- Pumps fresh water up through a toy's 1.3 mm nozzle: a spout at least 100 mm high at 5,000 rpm, and the strongest jet it can give at 12,000 rpm.
- About 0.16 mN m is available at full speed, always in the same direction.
- It runs in a round chamber of 11.1 mm, whose outlet is at the side.
- Along the shaft there is 3.2 mm between the motor holder's nose and a fixed strainer. The nose is 6.6 mm across at its end, and widens to 9.2 mm at 2.1 mm further back. Water comes in through the strainer, within 3.8 mm of the axis.
- The round 0.8 mm steel shaft stands 2.2 mm out of the nose. The fan is pressed on to it, with 0.3 mm left to the nose.
- One per toy, 100,000 a year.

A 100 mm spout leaves the nozzle at 1.4 m/s. At 5,000 rpm a fan of 10.4 mm has a tip speed of 2.7 m/s, which leaves a margin for losses; the height is to be tested. That diameter also leaves over 0.3 mm to the chamber's wall.

The fan is an open one: a disc 0.9 mm thick with five straight vanes, 1.6 mm high, that face the strainer. The vanes start 2.3 mm from the axis, outside the 2.6 mm hub, so water can enter between. The total height of 2.5 mm leaves 0.4 mm to the strainer.

It is injection moulded in acetal, parted at the disc, with the vanes in the core. The gate sits on the back of the disc, 4.3 mm from the axis. A gate mark on the rim would use up the running gap, and one within 3.3 mm of the axis would use up the 0.3 mm to the nose; at 4.3 mm the nose has drawn back to 1.9 mm from the disc. The bore is a square of 0.7 mm across flats: the shaft bites into the flats and the thin hub is hardly stretched.

The part in CadQuery (millimetres):

```python
"""Spray fan. Z = 0 is the back of the disc, 0.3 mm from the motor holder's nose; Z runs toward the strainer."""

import cadquery as cq

DRAFT = 1
SHAFT_D = 0.8
HUB_BORE = 0.7  # across the flats of a square: the shaft crushes them into its corners, and the hub is hardly stretched
FAN_D, FAN_H, FAN_T, FAN_HUB_D, FAN_VANES = 10.4, 2.5, 0.9, 2.6, 5


def shaft_bore(depth):
    lead_in = cq.Solid.makeCone(SHAFT_D / 2 + 0.2, HUB_BORE / 2 - 0.05, 0.4)
    return (
        cq.Workplane("XY")
        .box(HUB_BORE, HUB_BORE, depth, centered=(True, True, False))
        .union(cq.Workplane(obj=lead_in))
    )


disc = cq.Workplane("XY").circle(FAN_D / 2).extrude(FAN_T)
hub = (
    cq.Workplane("XY", origin=(0, 0, FAN_T))
    .circle(FAN_HUB_D / 2)
    .extrude(FAN_H - FAN_T, taper=DRAFT)
)
vanes = (
    cq.Workplane("XY", origin=(0, 0, FAN_T))
    .polarArray((FAN_D / 2 + 2.3) / 2 - 0.05, 0, 360, FAN_VANES)
    .slot2D(FAN_D / 2 - 2.4, FAN_T)
    .extrude(FAN_H - FAN_T, taper=DRAFT)
)

result = disc.union(hub).union(vanes).cut(shaft_bore(FAN_H))
```
